- Holds the bearings of a small robot's drive wheel, so that the gearhead's shaft carries no weight.
- All distances run outward along the axle from the gearhead's face, mm.
- It stands on a 4 thick steel arm, on the face at 4. The arm has four countersunk M5 holes on a 50 circle.
- The gearhead's pilot, 28 across, comes through the arm to 8.
- Two 6001 bearings (12 × 28 × 8) with a 6 spacer between their outer rings fill 31 to 53.
- A shaft socket 18 across turns inside, from 9.5 to 28.
- The wheel's rim turns outside: 76 inside diameter, from 34 to its web at 59.
- Load: 105 N steady and 600 N at a door sill, at 50.
- Indoors, floors often wet. 240 a year.

Pilot, bearings and wheel must share one axis, which makes this a turned part. I use 6061 aluminium: at the flange's root 600 N × 38 mm is only about 5 MPa in a 38/24 mm tube, so steel would add weight for nothing.

The 38 mm body fits inside the wheel's rim with 19 mm to spare and ends at 57, 2 mm short of the web. The bearing seat is bored from that open end. Both bearings and their spacer drop in against a shoulder at 31, and a circlip in a 29.4 mm groove at 53 keeps them there. The shoulder's 24 mm bore clears the turning socket by 3 mm all round.

At the other end a short 28 mm recess fits over the gearhead's pilot, so the two line up without adjustment. The flange is 62 mm across and 8 mm thick, tapped M5 for screws that come through the arm. Chamfers of 0.5 mm lead the bearings and the pilot in.

The part in CadQuery (millimetres):

```python
"""Bearing housing."""

import cadquery as cq

THICK = 4
BREAK = 0.5  # lead-in chamfers
PILOT_L = 8
BEARING_D = 28
BEARING_W = 8
BEARING_Z = 31
SPACER_L = 6
BEARINGS_END = BEARING_Z + 2 * BEARING_W + SPACER_L
CIRCLIP_GROOVE = 29.4
CIRCLIP_SLOT = 1.3
HOUSING_D, HOUSING_FLANGE_D, HOUSING_FLANGE_T, HOUSING_PCD, HOUSING_LIP_D, HOUSING_MOUTH = 38, 62, 8, 50, 24, 4


def turned(profile):
    """A solid turned about z from points (diameter, z)."""
    return (
        cq.Workplane("XZ")
        .polyline([(d / 2, z) for d, z in profile])
        .close()
        .revolve(360, (0, 0, 0), (0, 1, 0))
    )


def housing_profile():
    """Outside from the mouth to the flange, and inside from the flange to the mouth, where the bearings and their circlip go in."""
    end, flange, c = BEARINGS_END + HOUSING_MOUTH, THICK + HOUSING_FLANGE_T, BREAK
    outside = [(HOUSING_D - 2 * c, end), (HOUSING_D, end - c), (HOUSING_D, flange), (HOUSING_FLANGE_D - 2 * c, flange), (HOUSING_FLANGE_D, flange - c), (HOUSING_FLANGE_D, THICK)]
    pilot = [(BEARING_D + 2 * c, THICK), (BEARING_D, THICK + c), (BEARING_D, PILOT_L + 1), (HOUSING_LIP_D, PILOT_L + 1)]
    return outside, [*pilot, (HOUSING_LIP_D, BEARING_Z), (BEARING_D, BEARING_Z), (BEARING_D, end - c), (BEARING_D + 2 * c, end)]


outside, inside = housing_profile()
circlip_groove = (
    cq.Workplane("XY", origin=(0, 0, BEARINGS_END))
    .circle(CIRCLIP_GROOVE / 2)
    .extrude(CIRCLIP_SLOT)
)
housing = (
    turned(outside + inside)
    .cut(circlip_groove)
    .faces("<Z")
    .workplane(origin=(0, 0, 0))
    .polarArray(HOUSING_PCD / 2, 45, 360, 4)
    .hole(5)
)

result = housing
```
